A small outdoor robot has a sealed, welded tub, and this is its side wall, 240 a year for left and right. Heights are from the ground and lengths from the middle between the axles: the wall's outer face stands 160 mm from the centreline and closes a folded hull whose floor is at 86 mm, whose end walls are 500 mm apart over their outsides, with 37 mm bevels at 45 degrees below and 4.8 mm outer bend radii, and whose 28 mm top flanges, mitred at the corners, lie at 342 mm under a foam seal. Two bearing housings with 50 mm spigots and four M6 screws on a 68 mm circle sit at ±180 mm, 130 mm up, each bringing in up to 34 N m from its wheel (a stiffening plate will back the wall there), and M5 screws for a fender arrive at ±20 mm (227 mm up), ±179 mm (247 mm up) and ±232 mm (246 and 270 mm up), where no water may get through.

The wall has to close the hull, carry the seal and hold both housings and the fender, so I cut it from 2.28 mm 5052 sheet by laser and give it a single bend. Its outline follows the hull's end profile, with corners rounded 4.78 mm to match the hull's bends, so the weld runs along an even edge. The top turns inward as a 28 mm flange. Its ends are mitred and stop 0.2 mm short of the corner's diagonal, which leaves a narrow gap to weld. The bends themselves don't meet: they leave an opening about 5 mm wide in each top corner of the tub, outside the foam seal, where water would get in. It must be filled from inside with silicone sealant after coating.

Everything is symmetric about the middle. One part therefore serves both sides, turned half round.

The spigot holes are 50.4 mm, to allow for distortion in welding, with 6.6 mm holes round them for the M6 screws. The eight fender holes are 6.4 mm and take blind clinch nuts, whose closed ends keep water out. The tub is powder-coated after welding, with threads and seats masked.

CAD program (build123d, mm):

```python
"""Tub side. The left wall; turned half round it is the right one. The welds along its edges and across the mitres of its flange are dressed flat, and not drawn"""

from math import atan, cos, degrees, radians, sin
from build123d import *

SKIN_T = 1.9
TUB_T, TUB_R = 2.28, 2.5
CLEAR = {3: 3.4, 4: 4.5, 5: 5.5, 6: 6.6, 8: 9}  # clearance holes
CLINCH_HOLE = {4: 5.4, 5: 6.4, 6: 8.7}
AXLE_Y, AXLE_Z = 180, 130
SIDES = (1, -1)
DECK_Z = 348
TUB_X, TUB_Y, FLOOR_Z, TUB_CHAMFER = 160, 250, 86, 37
TUB_FLANGE = 28
LID_GAP = 4
TUB_TOP = DECK_Z - SKIN_T - LID_GAP
MITRE_GAP = 0.2
DIP_Z = 234
CREST_Y = 268
CREST_Z = 293
FENDER_SLOPE = degrees(atan((CREST_Z - DIP_Z) / CREST_Y))
TABS = ((18, 23, 11.5), (178, 46, 26))  # from the dip, width, and down to the screw
STAY_Y = 232
STAY_ZS = (246, 270)
SPIGOT_HOLE = 50.4
HOUSING_PCD = 68


def fold(plane, at, heading, span, angle, t, r):
    """Adds a bend to the sheet that lies on plane, and gives the plane of the next panel.
    The bend starts at the point at, and leaves the panel toward heading; span lies along it."""
    start = plane.location * Location((*at, 0), (0, 0, heading - 90))
    pivot = t + r if angle > 0 else -r
    section = start * Pos(sum(span) / 2, 0, t / 2) * Rot(90, 0, 0) * Face.make_rect(span[1] - span[0], t)
    axis = Axis((0, 0, pivot), (1 if angle > 0 else -1, 0, 0)).located(start)
    revolve(section, axis, abs(angle))
    return Plane(start * Pos(0, 0, pivot) * Rot(angle, 0, 0) * Pos(0, 0, -pivot))


def outline(plane, corners, rounds=()):
    """A sketch of a polygon; rounds lists (number of a corner, radius)."""
    with BuildSketch() as sketch:
        Polygon(*corners, align=None)
        for k, radius in rounds:
            fillet(sketch.vertices().sort_by_distance((*corners[k], 0))[0], radius)
    face = sketch.face()
    return plane * (face if face.normal_at().Z > 0 else -face)


def both_ways(half):
    """The corners of an outline that is symmetric about its second axis, from its right half."""
    return [*half, *[(-x, y) for x, y in reversed(half)]]


def bolt_circle(pcd):
    """Four places on a circle, on the diagonals."""
    return [(pcd / 2 * cos(radians(a)), pcd / 2 * sin(radians(a))) for a in (45, 135, 225, 315)]


def tab_screws():
    """Y and z of the screws in a fender's four tabs."""
    c, s = cos(radians(FENDER_SLOPE)), sin(radians(FENDER_SLOPE))
    return [(e * (along * c + down * s), DIP_Z + along * s - down * c) for along, _, down in TABS for e in SIDES]


def stay_screws():
    """Y and z of the screws in its two stays"""
    return [(e * STAY_Y, z) for e in SIDES for z in STAY_ZS]


def axle_holes(screw_hole):
    """A sketch of the spigot and screw holes of two bearing housings, in y and z."""
    with BuildSketch() as holes:
        with Locations((-AXLE_Y, AXLE_Z), (AXLE_Y, AXLE_Z)):
            Circle(SPIGOT_HOLE / 2)
            with Locations(*bolt_circle(HOUSING_PCD)):
                Circle(screw_hole / 2)
    return holes.sketch


outer = TUB_R + TUB_T
neck, lip = TUB_Y - outer - MITRE_GAP, TUB_FLANGE - outer
face = Plane((TUB_X, 0, 0), x_dir=(0, -1, 0), z_dir=(-1, 0, 0))
half = [(TUB_Y - TUB_CHAMFER, FLOOR_Z), (TUB_Y, FLOOR_Z + TUB_CHAMFER), (TUB_Y, TUB_TOP - outer)]
with BuildPart() as side:
    extrude(outline(face, both_ways(half), [(k, outer) for k in (0, 1, 4, 5)]), TUB_T)
    flange = fold(face, (0, TUB_TOP - outer), 90, (-neck, neck), 90, TUB_T, TUB_R)
    extrude(outline(flange, both_ways([(neck, 0), (neck - lip, lip)])), TUB_T)
    with BuildSketch(face):
        add(axle_holes(CLEAR[6]))
        with Locations(tab_screws() + stay_screws()):
            Circle(CLINCH_HOLE[5] / 2)
    extrude(amount=TUB_T, mode=Mode.SUBTRACT)

result = side.part
```
